A small placing arm hinges on the side of a robot's foot, and its fixed half carries the servo. Put the origin on the hinge: x toward the foot, y along the hinge, z up. The board it is screwed to has its back at x = 5 mm and its centre at z = 33.8 mm, with four M2 screws 36.9 mm from that centre and two sockets on its back, both on the strut toward +y and +z. The servo is of standard size, with a 40 × 20 mm body and lug holes 48 × 10 mm apart, and stalls at 3.4 N m. It lies along the hinge, turned 45° about it with its far end up and away from the foot, and with its lugs ending at y = -53.5 mm. Its horn sweeps 18.5 mm radius around y = -38.5 mm. At the other end, a 15 mm pin spigot with an M3 screw seats at y = 37.1 mm, and the arm's cheek turns round the pin from y = 38.4 mm outward. A 22 mm square servo board also needs a place. The arm and its cell weigh 0.17 kg, at most 86 mm from the hinge. We make five a year.

The arm's weight is a light load, at most 0.17 × 9.81 × 0.086 = 0.14 N m, but a jammed arm puts the servo's full 3.4 N m into the base. The lug screws at each end then push with 3400 / 48 = 71 N, 24 mm from the rib, and bend the mount's 5 × 8.8 mm bar to 71 × 24 / (5 × 8.8² / 6) = 26 MPa. The layers cross that bar at 45° and take half of it, 13 MPa. The rib, 8 × 14.3 mm beside the mount, is twisted to 3400 / (0.24 × 8² × 14.3) = 15 MPa. Printed PLA holds about 25 MPa between its layers, so both stand a stall, and shape and access still decide more than strength. The base is one PLA print, which keeps the servo's mount and the pin's lug in line.

A ring 4.5 mm thick lies on the board inside its sockets and takes the four screws in inserts. A pad on it carries the servo board.

The servo's mount is a 5 mm plate, open on one side, so the base slides onto a servo already joined to the arm. An 8 mm rib ties the plate to the ring. Its lower edge is 19.5 mm above the hinge, and the horn's tips pass 1 mm under it.

The pin's lug is 3.6 mm thick with 10 mm radius.

It is printed with the ring level and the board's side on top, so the layers run along the ring's struts. Only a corner of the mount then touches the bed, and the ring lies 34 mm above it on supports.

The model, in CadQuery:

```python
"""Arm base."""

import math
import cadquery as cq

PITCH = 101.6
HALF = PITCH / 2
FACE = 3.2
SCREW_R = 36.9
M2_INSERT, M3_INSERT, INSERT_DEPTH = 3, 4, 3.5  # heat-set inserts
SERVO_NEAR = 10
SERVO_FAR = 30
SERVO_W = 20
LUG_Z = 27
LUG_T = 2.5
LUG_OUT = 7
FAR_LUG, NEAR_LUG = ([(x, y) for y in (-5, 5)] for x in (-34, 14))  # standard servo, 48 x 10
LUG_HOLES = FAR_LUG + NEAR_LUG
HORN_REACH = 18.5
POCKET_PLAY = 0.2
FOOT_IN = 32.5
IDLER = (15, 21, 4)  # ball bearing 6702
IDLER_SPIGOT = 0.6
GRIP = 2 * FACE
ARM_HINGE = (-59, 23.4)  # from the middle of the foot's sole
ARM_BACK = -HALF - FACE - ARM_HINGE[0]  # x of the fixed face's board
ARM_UP = GRIP + HALF - ARM_HINGE[1]  # z of the fixed face's middle
ARM_SERVO_Y, ARM_SERVO_TURN = -83, 45
RING_EDGE = 44.8
RING_TIP = 41
RING_WINDOW = 37.5
BASE_T = 4.5
MOUNT_T, MOUNT_BAR, ARM_LUG_Y, ARM_LUG_T, ARM_LUG_R, ARM_BOARD_Z = 5, 19, 37.7, 3.6, 10, 13
MOUNT_CORNER = 7
ARM_RIB_Z = HORN_REACH + 1  # the horn's tips pass under the base's rib
NODE, NODE_HOLES = 22, [(-8, 7.5), (8, 7.5)]  # servo interface board
CORNERS = (0, 90, 180, 270)


def turned(points, angle):
    c, s = math.cos(math.radians(angle)), math.sin(math.radians(angle))
    return [(u * c - v * s, u * s + v * c) for u, v in points]


def all_round(points):
    """The points of one corner, at all four."""
    return [p for angle in CORNERS for p in turned(points, angle)]


def octagon(diagonal, flat):
    """A square on its corner, with the corners cut off."""
    return all_round([(flat, flat - diagonal), (flat, diagonal - flat)])


SCREWS = all_round([(SCREW_R, 0)])


def idler_socket():
    """Spigot recess and insert hole for the idler pin, mouth on the lug's outer face."""
    mouth = cq.Workplane("XZ", origin=(0, ARM_LUG_Y, 0))
    recess = mouth.circle(IDLER[0] / 2 + 0.1).extrude(IDLER_SPIGOT)
    return recess.union(mouth.circle(M3_INSERT / 2).extrude(5))


def arm_ring():
    """The frame that lies on a face's board, inside its sockets."""
    opening = (
        cq.Workplane(seat)
        .polyline(octagon(RING_WINDOW, FOOT_IN - 1))
        .close()
        .extrude(-BASE_T)
        .edges("|X")
        .fillet(3)
    )
    return (
        cq.Workplane(seat)
        .polyline(octagon(RING_EDGE, RING_TIP))
        .close()
        .extrude(-BASE_T)
        .cut(opening)
    )


seat = cq.Plane(origin=(ARM_BACK, 0, ARM_UP), xDir=(0, 1, 0), normal=(1, 0, 0))
mount_y = ARM_SERVO_Y + LUG_Z + LUG_T
turn = math.radians(ARM_SERVO_TURN)
mount = cq.Plane(
    origin=(0, mount_y, 0), xDir=(math.cos(turn), 0, -math.sin(turn)), normal=(0, 1, 0)
)
middle, length = (SERVO_NEAR - SERVO_FAR) / 2, SERVO_NEAR + SERVO_FAR

# carries the interface board
board = (
    cq.Workplane(seat)
    .center(0, ARM_BOARD_Z - ARM_UP)
    .rect(NODE + 2, NODE + 2)
    .extrude(-BASE_T)
)

# open on one side, to slide onto the servo
outer = length / 2 + LUG_OUT + 1
inner = length / 2 + POCKET_PLAY
plate = (
    cq.Workplane(mount)
    .polyline([
        (middle - outer, SERVO_W / 2),
        (middle - outer, MOUNT_CORNER - MOUNT_BAR),
        (middle - outer + MOUNT_CORNER, -MOUNT_BAR),
        (middle + outer, -MOUNT_BAR),
        (middle + outer, SERVO_W / 2),
        (middle + inner, SERVO_W / 2),
        (middle + inner, -SERVO_W / 2 - POCKET_PLAY),
        (middle - inner, -SERVO_W / 2 - POCKET_PLAY),
        (middle - inner, SERVO_W / 2),
    ])
    .close()
    .pushPoints(LUG_HOLES)
    .circle(M3_INSERT / 2)
    .extrude(MOUNT_T)
)

# rib from the frame to the mount
rib = (
    cq.Workplane("YZ", origin=(ARM_BACK, 0, 0))
    .polyline([
        (mount_y, ARM_RIB_Z),
        (-30, ARM_RIB_Z),
        (-30, 23),
        (-RING_TIP, ARM_UP - 5),
        (-RING_TIP, ARM_UP + 5),
        (mount_y + MOUNT_T, ARM_UP),
        (mount_y, 27),
    ])
    .close()
    .extrude(-8)
)

# lug for the idler pin
lug_plane = cq.Workplane("XZ", origin=(0, ARM_LUG_Y, 0))
lug = lug_plane.circle(ARM_LUG_R).extrude(ARM_LUG_T).union(
    lug_plane.polyline([
        (ARM_BACK, 0),
        (ARM_BACK, ARM_UP - 4),
        (ARM_BACK - BASE_T, ARM_UP - 4),
        (-ARM_LUG_R, 0),
    ])
    .close()
    .extrude(ARM_LUG_T)
)

inserts = (
    cq.Workplane(seat)
    .pushPoints(SCREWS + [(x, ARM_BOARD_Z - ARM_UP - y) for x, y in NODE_HOLES])
    .circle(M2_INSERT / 2)
    .extrude(-INSERT_DEPTH)
)

result = (
    arm_ring()
    .union(board)
    .union(plate)
    .union(rib)
    .union(lug)
    .cut(idler_socket())
    .cut(inserts)
)
```
